A pool cleaner drives both wheels of each side from one pulley through a toothed track. All axes are fixed and nothing adjusts them. Positions are (along, up) in mm from the point midway between the wheel axes.

- Wheels at (±171, 0): 30 teeth, pitch 8, pitch radius 38.2.
- Drive pulley at (0, 12): 35 teeth, same pitch.
- Tooth gaps in both: 5.2 wide at the mouth, 3.2 at the root, 3.6 deep.
- Carrier roller, 30 across, at (−90, 36.9), inside the loop. Snub roller, 30 across, at (66.1, 22), outside it.
- Wheel flanges leave 26 between them.
- Stalled pull 135 N, in both directions.
- It must grip steps and the foot of a wall, and be fitted by hand.
- Chlorinated water, sand.
- 40,000 a year.

With fixed axes the track itself must supply the tension. TPU stretches, wears well against sand and can be injection moulded as an endless loop with no joint. The loop is drawn 1.2 mm inside its running line, so it is 2π x 1.2 = 7.5 mm short, 0.8% of its 960 mm. Pushing in the snub roller brings the stretch to about 1%.

It has 120 teeth, 3.2 mm high and tapering from 4 to 2.2 mm, which enter the 5.2 mm gaps freely. The belt is 3 mm thick in its middle and 22 mm wide, 4 mm less than the room between the flanges.

A lug of 5.5 mm stands outside every second tooth for grip. Belt and lugs together just fit between snub roller and pulley, so the teeth stay engaged. The mould parts in the middle of the width. All faces that run across the width lean by 1° from the parting line to each edge, which takes off 0.2 mm over 11 mm; without that lean they would rub on the mould all the way out. Belt, teeth and lugs keep their full size at the parting line, so the snub roller still leaves the teeth no room. The belt is 2.8 mm thick on average, and the stalled pull gives 135 / (22 x 2.8) = 2.2 MPa. There are no cords, so stretch under full pull has to be tested.

The model, in FreeCAD:

```python
"""Track. The pulley carries seven teeth of it, and the snub roller leaves them no room to climb out.

Places are (y, z), along and up from a point 56 below the one midway between the wheel axes; the model has them as its x and y.
"""

import math
import FreeCAD as App
import Part
from FreeCAD import Vector

DRAFT = 1.0  # from the mould's parting line, in the middle of the width, to each edge
AXLE_Y = 171
AXLE_Z = 56
TRACK_X0, TRACK_X1, BELT, LUG_H, TOOTH_H = 183, 205, 3, 5.5, 3.2
PITCH, WHEEL_TEETH, PULLEY_TEETH, TRACK_TEETH = 8, 30, 35, 120  # pulley and inner teeth
WHEEL_R, PULLEY_R = (n * PITCH / math.tau for n in (WHEEL_TEETH, PULLEY_TEETH))
DRIVE_Z, PRELOAD = 68, 1.2  # the free track lies this far inside its way round the wheels, so it is stretched by 1%
ROLLER_D = 30
CARRIER_R = ROLLER_D / 2 + TOOTH_H + BELT / 2
SNUB, CARRIER = (66.1, 78), (-90, DRIVE_Z + PULLEY_R - CARRIER_R)  # (y, z): one nips the track against the pulley, one carries its level upper run


def outline(corners, grow=0.0):
    """A closed wire through corners (u, v) or (u, v, radius), moved outward by grow."""
    points = [Vector(c[0], c[1], 0) for c in corners]
    turn = math.copysign(1, sum(a.cross(b).z for a, b in zip(points, points[1:] + points[:1])))
    ends = []
    for k, (p, c) in enumerate(zip(points, corners)):
        a, b = (p - points[k - 1]).normalize(), (points[(k + 1) % len(points)] - p).normalize()
        bend = math.atan2(a.cross(b).z, a.dot(b))
        if abs(bend) < 1e-6:
            continue
        out = Vector(a.y + b.y, -a.x - b.x, 0).normalize() * turn
        p, convex = p + out * (grow / math.cos(bend / 2)), math.copysign(1, bend * turn)
        r = max(c[2] + convex * grow, 0.4) if len(c) > 2 else 0
        reach = r * math.tan(abs(bend) / 2)
        ends.append((p - a * reach, p - out * (convex * r * (1 / math.cos(bend / 2) - 1)), p + b * reach, r, b))
    edges = []
    for (start, middle, end, r, way), following in zip(ends, ends[1:] + ends[:1]):
        assert (following[0] - end).dot(way) > 0, f"the radii overlap at {middle}"
        if r:
            edges.append(Part.Arc(start, middle, end).toShape())
        edges.append(Part.LineSegment(end, following[0]).toShape())
    return Part.Wire(edges)


def track_path():
    """The track's pitch line in (y, z): along the floor, round a wheel, under the snub roller, over the pulley and the carrier roller, round the other wheel."""
    bend = ROLLER_D / 2 + LUG_H + BELT / 2 - PRELOAD
    circles = [
        (Vector(AXLE_Y, AXLE_Z, 0), WHEEL_R),
        (Vector(*SNUB, 0), -bend),
        (Vector(0, DRIVE_Z, 0), PULLEY_R),
        (Vector(*CARRIER, 0), CARRIER_R),
        (Vector(-AXLE_Y, AXLE_Z, 0), WHEEL_R),
    ]
    normals = [Vector(0, -1, 0)]
    for (p, r), (q, s) in zip(circles, circles[1:]):
        angle = -math.degrees(math.acos((r - s) / (q - p).Length))
        normals.append(App.Rotation(Vector(0, 0, 1), angle).multVec((q - p).normalize()))
    return [(centre, r, a, b) for (centre, r), a, b in zip(circles, normals, normals[1:] + normals[:1])]


def track_line(grow=0.0):
    start = Vector(0, AXLE_Z - WHEEL_R - grow, 0)
    edges, here = [], start
    for centre, r, a, b in track_path():
        middle = Vector(math.copysign(1, centre.x), 0, 0) if r == WHEEL_R else (a + b).normalize()
        points = [centre + n * (r + grow) for n in (a, middle, b)]
        edges += [Part.LineSegment(here, points[0]).toShape(), Part.Arc(*points).toShape()]
        here = points[-1]
    return Part.Wire(edges + [Part.LineSegment(here, start).toShape()])


def across(section):
    """A solid across the track's width; section gives its wire, moved outward by grow. It is full at the parting line and narrows to both edges."""
    width = TRACK_X1 - TRACK_X0
    lean = width / 2 * math.tan(math.radians(DRAFT))
    wires = [section(grow).translated(Vector(0, 0, z)) for z, grow in ((0, -lean), (width / 2, 0), (width, -lean))]
    return Part.makeLoft(wires, True, True)


line = track_line()
step = line.Length / TRACK_TEETH
places = []
passed = 0.0
for edge in line.Edges:
    while len(places) < TRACK_TEETH and len(places) * step < passed + edge.Length:
        u = edge.getParameterByLength(len(places) * step - passed)
        tangent = edge.tangentAt(u)
        turn = math.degrees(math.atan2(tangent.y, tangent.x))
        places.append(App.Placement(edge.valueAt(u), App.Rotation(Vector(0, 0, 1), turn)))
    passed += edge.Length

# The tooth starts inside the belt and is 4 wide where it comes out
tooth = across(lambda grow: outline([(-2.42, 0), (2.42, 0), (1.1, BELT / 2 + TOOTH_H), (-1.1, BELT / 2 + TOOTH_H)], grow))
lug = across(lambda grow: outline([(-3.2, 0), (-1.8, -BELT / 2 - LUG_H, 1.2), (1.8, -BELT / 2 - LUG_H, 1.2), (3.2, 0)], grow))
inward = App.Placement(Vector(0, PRELOAD, 0), App.Rotation())

track = across(lambda grow: track_line(BELT / 2 - PRELOAD + grow))
track = track.cut(across(lambda grow: track_line(-BELT / 2 - PRELOAD - grow)))  # the loop's inside widens to both edges
track = track.multiFuse([tooth.transformed((place * inward).toMatrix()) for place in places])
track = track.multiFuse([lug.transformed((place * inward).toMatrix()) for place in places[::2]])

result = track.removeSplitter()
Part.show(result)
```
